Two leads leave a wheel motor through an open channel in an aluminium leg, 11 mm wide and 16 mm deep, which the flat face of a gearbox closes; this part must keep rain and dust from following them into the motor. Measured from the middle of the channel's open side, a 5 mm lead lies 2 mm to the right and 11 mm deep, and a 3 mm lead 2 mm to the left and 4 mm deep. Nothing moves once it is assembled, the air is between 0 and 40 °C, and the yearly need is 320.

Rubber seals here only if it is squeezed on all four sides and round both leads. The block is therefore larger than the channel by 0.9 mm a side, 12.8 × 17.8 mm, and the gearbox's face presses it home when it is bolted on. That is 14 % of squeeze across and 10 % in depth.

The holes are 0.15 mm smaller than the leads, 4.85 and 2.85 mm, so they grip without pinching. About 4 mm of rubber stays between them, and nearly 2 mm to the edge. The corners have a 0.5 mm radius.

EPDM stands weather and ozone. Since the outline is the same all through, I cut it by laser from 4 mm sheet; a moulded grommet would need a tool for 320 small pieces. A knife cut to each hole at assembly lets the leads be laid in with their plugs already on.

The part in FreeCAD (millimetres):

```python
"""Lead grommet. It seals the motor's room round both leads, between the leg and the reducer's face.

The channel's open side lies at y = -56, not at the origin, and the channel deepens toward -y: a lead at y = -67 is 11 deep.
"""

import FreeCAD as App
import Part
from FreeCAD import Vector

LEG_OUT = -56
CHANNEL_W = 11
LEG_CHANNEL = 16
GROMMET_T = 4
GROMMET_SQUEEZE = 0.9
LEAD_GRIP = 0.15
LEG_LEADS = [(2, -67, 5), (-2, -60, 3)]  # motor lead and signal lead in the grommet: across, depth, diameter

# The knife cuts through which the cables are laid in are not drawn
width = CHANNEL_W + 2 * GROMMET_SQUEEZE
length = LEG_CHANNEL + 2 * GROMMET_SQUEEZE
p = Part.makeBox(width, length, GROMMET_T, Vector(-width / 2, LEG_OUT - LEG_CHANNEL / 2 - length / 2, 0))
p = p.makeFillet(0.5, [e for e in p.Edges if e.BoundBox.ZLength > GROMMET_T / 2])
for x, depth, d in LEG_LEADS:
    p = p.cut(Part.makeCylinder((d - LEAD_GRIP) / 2, GROMMET_T + 2, Vector(x, depth, -1)))

result = p
Part.show(result)
```
